This is the visible top of a toy quadcopter's X-shaped body. It closes over the electronics and clamps four drive pods. All sizes are from the craft's centre at floor level, z up, arms on the diagonals.

- 100,000 a year; light, and tough enough for crashes.
- Lower shell: joint at z 33. Its tubes stand 41 and 59 mm out along each arm, end at z 42.1 and 39.2, and have 3.7 mm sockets 0.8 mm deep. Screws of 1.7 mm come up through them, 3.9 mm past the socket floor.
- Pods: 13 mm spigots on z 33, from 72 to 84 mm out. A 1.7 mm screw rises through each at 77.5 mm, up to z 37.6, in a bore that widens to 3.5 mm from z 33.6 upward to take a boss. Each spigot has flat wings, 16.2 mm across and from 72.7 to 75.7 mm out; their tops, at z 34.2, must be held down to keep the rotor upright.
- Inside: plugs reach z 43.8 about 16 mm from the centre. A 6 mm foam cube on the board at (-0.5, 7) must be held down at z 43.2. Open pockets hold a switch at (-30.7, 0), top z 33, and a battery socket at (0, 25.3), top z 38; both need keeping down.
- Propellers: 135 mm discs centred at (±82.5, ±82.5), blades above z 51 over the arms, their tips above z 53.

Toughness at low mass points to PP, injection moulded with a 0.8 mm wall. The top is a shallow dome, 51.5 mm high at the centre, where the plugs need room, and 40.4 mm at the arm ends. That passes more than 6 mm under the blade tips.

Twelve bosses of 3.4 mm hang from the roof. Eight drop into the lower shell's sockets and so locate the two halves. Their pilots are cored right up to the wall, because a solid boss would leave a sink mark on the visible face. A 0.75 mm rib ties each of these eight sideways.

Other ribs do the work of separate clips. One stands over the switch, two over the battery socket, and a crossed pair ends in four prongs that grip the foam without adhesive. Everything inside draws straight down, so the mould needs no slides.

The ribs are still too thick for a clean top. With their draft they meet the 0.8 mm roof at 0.84 to 0.97 mm, where about 0.5 mm is the most that leaves no sink mark; before the mould is cut, all must be thinned to 0.5 mm at the roof, with 0.25° of draft so that their tips keep 0.4 mm.

The bosses, though cored, would mark the top too: their walls are over 1.1 mm thick at the roof. Thinner ones would split on the 1.7 mm screws, so the roof's underside must get a groove round each boss, 1 mm wide and 0.25 mm deep, which leaves 0.55 mm of roof there. The first mouldings must show whether that is enough for a clean face. The model below still has the thick ribs and lacks the grooves.

A panel raised 0.4 mm and slim ridges on the flanks are styling.

The model, in build123d:

```python
"""Upper shell."""

import math
from functools import cache
from build123d import *

ROTOR_SQUARE = 165
ROTOR_R = ROTOR_SQUARE / math.sqrt(2)
SEAM = 33
WALL = 0.8
RIB = 0.75
DRAFT, FINE_DRAFT = 1, 0.6  # on walls; on ribs, bosses and core pins
PLAY = 0.1
ARMS = [("rear left", 45, -67, 1), ("rear right", 135, 58, -1), ("front right", 225, -28, 1), ("front left", 315, 28, -1)]
PILOT_D = 1.35
BOSS_D = 3.4
BOSS_SPIGOT = 0.8
ARM_SCREW_L, ARM_SCREW_GRIP = 12, 4  # the last screw of each arm clamps the pod's spigot between the shells
SHELL_BOSS_H = 5.5  # the lower shell's tubes rise to short bosses under the crown
POD_LENGTH = 32.7
ARM_END = ROTOR_R - POD_LENGTH
RIM_LINE = (35, 0.76, 12.5)
TOP_LINE = (16, 1.04, 14)
BELLY_LINE = (24, 0.89, 14)
CROWN = (18.5, 7.4)  # height over the seam at the centre and at the arm's end
BELLY = (11.5, 7.3)
CROWN_ROUNDNESS = 30
PANEL_STEP = 0.4
TOP_FLANK, BELLY_FLANK = (0.42, 0.45, 0.36), (0.68, 0.6, 0.14)  # how far a flank rises upright, how wide its shoulder is, and how far it falls there
BAND, BAND_SLOPE = 0.28, 0.3  # between the raised panel and the crease of each top flank: share of the flank's width, slope
STREAK_X, STREAK_Y, STREAK_D = 0.22, (24, 43), 2.6  # styling ridges on the side flanks: share of the way down from the crease, span, size
SHELL_SCREWS, ARM_SCREW_AT = (41, 59), 77.5  # along each arm
SADDLE_AT = 73.3
BAY_TOP = 31.2
ROOF = BAY_TOP + WALL
SWITCH = (3.7, 8.6, 3.6)
SWITCH_X = -28.8
POWER_SOCKET = (6.4, 4, 6)
POWER_Y = 25.3
BOARD_T = 1
BOARD_Z = 36.6
BOARD_TOP = BOARD_Z + BOARD_T
BAROMETER_AT, FOAM = (-0.5, 7), (6, 6, 6)
FOAM_GRIP, FOAM_SQUEEZE = 3, 0.4  # the upper shell holds the foam, dry, over the barometer, so that its port breathes
SPIGOT_R, SPIGOT_L = 6.5, 12
WINGS = (3, 16.2, 1.2)  # clamped between the shells' ribs, they keep the rotor's axis upright
ARM_SCREW_SEAT = SEAM - SPIGOT_R - 0.9
ARM_BOSS_Z = ARM_SCREW_SEAT + ARM_SCREW_L - ARM_SCREW_GRIP
CAP_TOP = 45


def lean(height, draft=DRAFT):
    return abs(height) * math.tan(math.radians(draft))


def peg(d, z0, z1, x=0, y=0, draft=FINE_DRAFT):
    """A round boss or core pin, d across at z0, that narrows toward z1."""
    base = Plane((x, y, z0), z_dir=(0, 0, z1 - z0))
    if not draft:
        return Solid.make_cylinder(d / 2, abs(z1 - z0), base)
    return Solid.make_cone(d / 2, d / 2 - lean(z1 - z0, draft), abs(z1 - z0), base)


def pad(length, width, z0, z1, x=0, y=0, draft=DRAFT, radius=0):
    """A rectangular rib, block or pocket, length x width at z0, that narrows toward z1."""
    with BuildPart() as block:
        for z, less in ((z0, 0), (z1, 2 * lean(z1 - z0, draft))):
            with BuildSketch(Plane((x, y, z))):
                if radius:
                    RectangleRounded(length - less, width - less, radius)
                else:
                    Rectangle(length - less, width - less)
        loft(ruled=True)
    return block.part


def on_arms(*shapes):
    return [shape.rotate(Axis.Z, arm[1]) for arm in ARMS for shape in shapes]


def screw_boss(x, y=0, top=CAP_TOP, joint=SEAM):
    return peg(BOSS_D, joint - BOSS_SPIGOT, top, x, y, -FINE_DRAFT)


def screw_pilot(x, y, top, joint=SEAM):
    """Cored up to the wall, so that the boss leaves less of a sink."""
    return peg(PILOT_D + 0.05, joint - BOSS_SPIGOT, top, x, y)


def plan_y(x, line):
    waist, slope, roundness = line
    return waist - roundness + math.hypot(roundness, slope * x)


def crown_height(r, side):
    centre, end = CROWN if side > 0 else BELLY
    fall = plan_y(r, (0, 1, CROWN_ROUNDNESS)) / plan_y(ARM_END, (0, 1, CROWN_ROUNDNESS))
    return centre - (centre - end) * fall


def shell_joint(at):
    """The height at which a screw tube of the lower shell meets its boss."""
    return round(SEAM + crown_height(at, 1) - SHELL_BOSS_H, 1)


def flank_points(x, side, inset=0):
    """Points (y, z) of the flank between two arms: four control points from the seam upward and, on top, the band's end at the raised panel."""
    panel, (rise, shoulder, fall), band = (TOP_LINE, TOP_FLANK, BAND) if side > 0 else (BELLY_LINE, BELLY_FLANK, 0)
    rim, edge = plan_y(x, RIM_LINE), plan_y(x, panel)
    high = crown_height(math.hypot(x, edge), side) - PANEL_STEP
    crease = Vector(edge, high) + Vector(1, -BAND_SLOPE) * band * (rim - edge)
    points = [Vector(rim, -0.3), Vector(rim - 0.04 * high, rise * high), crease + Vector(shoulder, -fall) * (rim - crease.X), crease]
    points += [Vector(edge, high)] if band else []
    # An inset is taken square to the wall, which crosses the section at a slant
    oblique = math.hypot(1, plan_y(x + 0.5, RIM_LINE) - plan_y(x - 0.5, RIM_LINE))
    normals = [Vector(a.Y - b.Y, b.X - a.X).normalized() for a, b in zip(points, points[1:])]
    shifts = [normal * inset * math.hypot(oblique * normal.X, normal.Y) for normal in normals]
    moves = [Vector(-inset * oblique, 0), *[(shifts[k] + shifts[k + 1]) / (1 + normals[k].dot(normals[k + 1])) for k in range(len(normals) - 1)],
             shifts[-1] + (points[-1] - points[-2]).normalized() * inset * oblique * 0.6]
    return [((point + move).X, SEAM + side * (point + move).Y) for point, move in zip(points, moves)]


@cache
def skin(side, inset=0):
    """The body above (1) or below (-1) the seam: a shallow dome with four flanks carved out between the arms."""
    far = SEAM + side * 25
    with BuildPart() as flank:
        for x in range(-66, 67, 6):
            points = flank_points(x, side, inset)
            with BuildSketch(Plane.YZ.offset(x)):
                with BuildLine():
                    Bezier(*points[:4])
                    Polyline(*points[3:], (points[-1][0] - 1, far), (130, far), (130, points[0][1]), points[0])
                make_face()
        loft()
    with BuildPart() as body:
        with BuildSketch(Plane.XZ):
            with BuildLine():
                crown = Spline([(r, SEAM + side * (crown_height(r, side) - inset)) for r in range(0, 91, 10)])
                Polyline(crown @ 1, (90, SEAM), (0, SEAM), crown @ 0)
            make_face()
        revolve(axis=Axis.Z)
        across = 2 * (ARM_END - inset)
        add(pad(across, across, SEAM, far).rotate(Axis.Z, 45), mode=Mode.INTERSECT)
        for quarter in range(4):
            add(flank.part.rotate(Axis.Z, 90 * quarter), mode=Mode.SUBTRACT)
    return body.part


def streak():
    """A slim spindle that lies mostly sunk in a side flank."""
    def spot(x):
        y, z, _ = Edge.make_bezier(*flank_points(x, 1, STREAK_D / 2 - 0.5)[:4]) @ (1 - STREAK_X)
        return Vector(y, x, z)

    start, end = STREAK_Y
    with BuildPart() as ridge:
        for share, size in ((0, 0.45), (0.2, 0.85), (0.45, 1), (0.75, 0.85), (1, 0.45)):
            with BuildSketch(Plane(spot(start + share * (end - start)), z_dir=spot(end) - spot(start))):
                Circle(size * STREAK_D / 2)
        loft()
    return ridge.part


def saddle(grow=0):
    """The seat of a pod's spigot in the end of an arm along x."""
    return Solid.make_cylinder(SPIGOT_R + grow, SPIGOT_L + 4, Plane((ARM_END - SPIGOT_L - 1, 0, SEAM), x_dir=(0, 0, 1), z_dir=(1, 0, 0)))


def socket_keepers():
    """Two ribs that hold the battery socket down in its pocket."""
    wide, deep, high = POWER_SOCKET
    return [pad(RIB, deep + 1, ROOF + high + PLAY, SEAM + CROWN[0], way * (wide - RIB) / 2, POWER_Y + 0.5, -FINE_DRAFT) for way in (-1, 1)]


def foam_holder():
    """Crossed ribs whose four prongs grip the barometer's foam."""
    seat, span = BOARD_TOP + FOAM[2] - FOAM_SQUEEZE, FOAM[0] + 2 * WALL
    with BuildPart() as holder:
        add([pad(*size, seat - FOAM_GRIP, SEAM + CROWN[0], *BAROMETER_AT, -FINE_DRAFT) for size in ((span, RIB), (RIB, span))])
        add(pad(FOAM[0], FOAM[1], seat - FOAM_GRIP, seat, *BAROMETER_AT, math.degrees(FOAM_SQUEEZE / FOAM_GRIP)), mode=Mode.SUBTRACT)
    return holder.part


def switch_keeper():
    """The rib that holds the switch down in its cradle."""
    return pad(8, RIB, SEAM + PLAY, CAP_TOP + 5, SWITCH_X - SWITCH[0] - 2, draft=-FINE_DRAFT)


bosses = [(at, shell_joint(at)) for at in SHELL_SCREWS] + [(ARM_SCREW_AT, ARM_BOSS_Z + BOSS_SPIGOT)]
with BuildPart() as room:
    add(skin(1, WALL))
    ribs = [pad(RIB, 40, shell_joint(at) + 0.5, CAP_TOP + 5, at, draft=-FINE_DRAFT) for at in SHELL_SCREWS]
    add(on_arms(pad(RIB, 30, SEAM + WINGS[2], CAP_TOP, SADDLE_AT, draft=-FINE_DRAFT), *ribs), mode=Mode.SUBTRACT)
    add([switch_keeper(), *socket_keepers(), foam_holder()], mode=Mode.SUBTRACT)
with BuildPart() as shell:
    add(skin(1))
    ridges = [streak(), streak().mirror(Plane.XZ)]
    add(ridges + [ridge.mirror(Plane.YZ) for ridge in ridges])
    add(room.part, mode=Mode.SUBTRACT)
    add(on_arms(saddle()), mode=Mode.SUBTRACT)
    # Screw bosses
    add(on_arms(*[screw_boss(at, 0, SEAM + crown_height(at, 1) - WALL / 2, joint) for at, joint in bosses]))
    add(on_arms(*[screw_pilot(at, 0, SEAM + crown_height(at, 1) - WALL - 0.05, joint) for at, joint in bosses]), mode=Mode.SUBTRACT)

result = shell.part
```
